Eighteen of these, nine on each of two facing jaws, carry a 60 kg bag from below while a robot stacks it. Each is fixed to the outer faces of two 30 mm square rails, whose tops lie at 0 and 114 mm; the bag's underside is at 205 below the same datum, and its middle 235 in from the rails' faces. The bag is 350 wide. The fingers dip between conveyor rollers with 30 mm gaps. Bag and pressers load each with 66 N, but on a lumpy bag one may take 200 N at its tip. That makes 3,600 a year.

At 3,600 a year the finger has to be simple: one round bar, cut, chamfered and bent once.

A 14 mm bar leaves 8 mm to the roller on each side. The upright leg is 212 mm long to the bar's centre, so its top side meets the bag at 205. It lies along both rails and is welded to each.

The lower leg reaches 197 mm inward and stops 45 short of the bag's middle. Facing tips stay 90 mm apart, and each finger has 130 mm of bag on it.

With 200 N at the tip the bend sees 200 × 0.197 = 39.4 N m, or 146 MPa in a 14 mm bar. S355 bears that with room to spare, and welds well. The bend's radius is 28 mm, twice the diameter. A 3 mm chamfer keeps the tip from cutting the bag.

CAD program (CadQuery, mm):

```python
"""Finger. A round tine, bent inward under the bag. It hangs from the origin."""

import cadquery as cq

FINGER_D = 14
FINGER_R = 28
FINGER_H = 212
FINGER_REACH = 197
FINGER_CHAMFER = 3

path = (
    cq.Workplane("XZ")
    .moveTo(0, 0)
    .lineTo(0, -FINGER_H + FINGER_R)
    .tangentArcPoint((-FINGER_R, -FINGER_H), relative=False)
    .lineTo(-FINGER_REACH, -FINGER_H)
)

finger = (
    cq.Workplane("XY")
    .circle(FINGER_D / 2)
    .sweep(path)
    .faces("%PLANE")
    .edges()
    .chamfer(FINGER_CHAMFER)
)

result = finger
```
